Wanted: the series coil of a three-phase stator, 27,000 a year. Four coils in series must give about 15 V at 51 Hz in a 0.53 T field and carry 6.2 A.

It is wound on a wedge-shaped former, 27 mm long and 4.8 to 19.2 mm wide, which spans 63 to 90 mm radius. The winding may be 13 mm wide and 9.5 mm high, centred in a 13.5 mm thick resin plate.

Coils stand every 30°. The start of each is soldered to the finish of the third coil ahead, between 40 and 48 mm radius, and on its way crosses in front of two others. Their own links share that space and must not touch. Metal sleeves begin inward of 34 mm radius.

Enamelled copper wire of 1.5 mm carries 6.2 A at 3.5 A/mm². Over its enamel it measures 1.57 mm at most, so 6 turns fill 9.5 mm and 8 layers fill 13 mm, which makes 48 turns. Four coils give 192 turns, for an estimated 15.2 V.

It is wound in two halves from the middle of the wire outward. Both ends then leave the outer layer, and none has to cross the winding inside its height.

The finish runs straight inward to 40 mm radius, 2.5 mm above the middle plane. The start leaves 2.5 mm below it and is its own link, so there is one joint instead of two. It passes the coils at 46, 42.3 and 38.6 mm radius, stepping inward by 3.7 mm each time. Three links therefore nest with at least 1.6 mm between wires. It then rises and turns outward to lie beside the other finish for an 8 mm lap. Bends have a 3 mm radius.

CAD program (CadQuery, mm):

```python
"""Coil. Wound in two halves from the middle of its wire outward, so that both ends leave the outer layer"""

from math import cos, radians, sin, tan
import cadquery as cq

DRAFT = 1
COILS = 12
WIRE_D = 1.5
COIL_H, COIL_LEG = 9.5, 13  # 8 layers of 6 turns; IEC 60317 grade 1 wire is 1.57 over its enamel at most
RESIN = 2
EYE_IN = 63
EYE_OUT = 90
COIL_STEP, COIL_NOSE = 360 / COILS, EYE_IN - COIL_LEG
STATOR_Z = COIL_H / 2 + RESIN
END_Z, LINK_R, LINK_STEP, LINK_BEND = 2.5, 46, 3.7, 3  # a coil's start leaves its nose at -END_Z, its finish at +END_Z
LAP_R = 40
LAP_L = 8


def drafted(plan, height, angle):
    """A level outline drawn upward; a positive angle narrows it."""
    return cq.Workplane().add(plan).toPending().extrude(height, taper=angle)


def wedge(near, far, narrow, wide, corner):
    """A trapezium along x, from its half widths."""
    points = [cq.Vector(*p) for p in ((near, -narrow), (far, -wide), (far, wide), (near, narrow))]
    plan = cq.Wire.makePolygon(points, close=True)
    return plan.fillet2D(corner, plan.Vertices())


def coil_eye():
    half = radians(COIL_STEP / 2)
    return wedge(EYE_IN, EYE_OUT, *[x * tan(half) - (COIL_LEG + RESIN / 2) / cos(half) for x in (EYE_IN, EYE_OUT)], 3)


def eye_post(plan):
    return drafted(plan, 2 * STATOR_Z, DRAFT).translate((0, 0, -STATOR_Z))


def at_coil(k, radius, beside, z):
    a = radians(k * COIL_STEP)
    return cq.Vector(radius * cos(a) - beside * sin(a), radius * sin(a) + beside * cos(a), z)


SERIES_START = [at_coil(0, COIL_NOSE + 1, 0, -END_Z), *[at_coil(k, LINK_R - k * LINK_STEP, 0, -END_Z) for k in range(3)],
                *[at_coil(3, LAP_R + run, -WIRE_D, END_Z) for run in (-LINK_BEND, LAP_L)]]


def round_wire(corners, d=WIRE_D, bend=LINK_BEND):
    path = cq.Wire.makePolygon(corners).fillet(bend)
    return cq.Workplane(cq.Plane(corners[0], normal=corners[1] - corners[0])).circle(d / 2).sweep(path)


eye = coil_eye()
finish = (
    cq.Workplane("YZ", origin=(LAP_R, 0, END_Z))
    .circle(WIRE_D / 2)
    .extrude(COIL_NOSE + 1 - LAP_R)
)
coil = (
    cq.Workplane()
    .add(eye)
    .toPending()
    .offset2D(COIL_LEG)
    .extrude(COIL_H / 2, both=True)
    .cut(eye_post(eye))
    .union(finish)
    .union(round_wire(SERIES_START))
)

result = coil
```
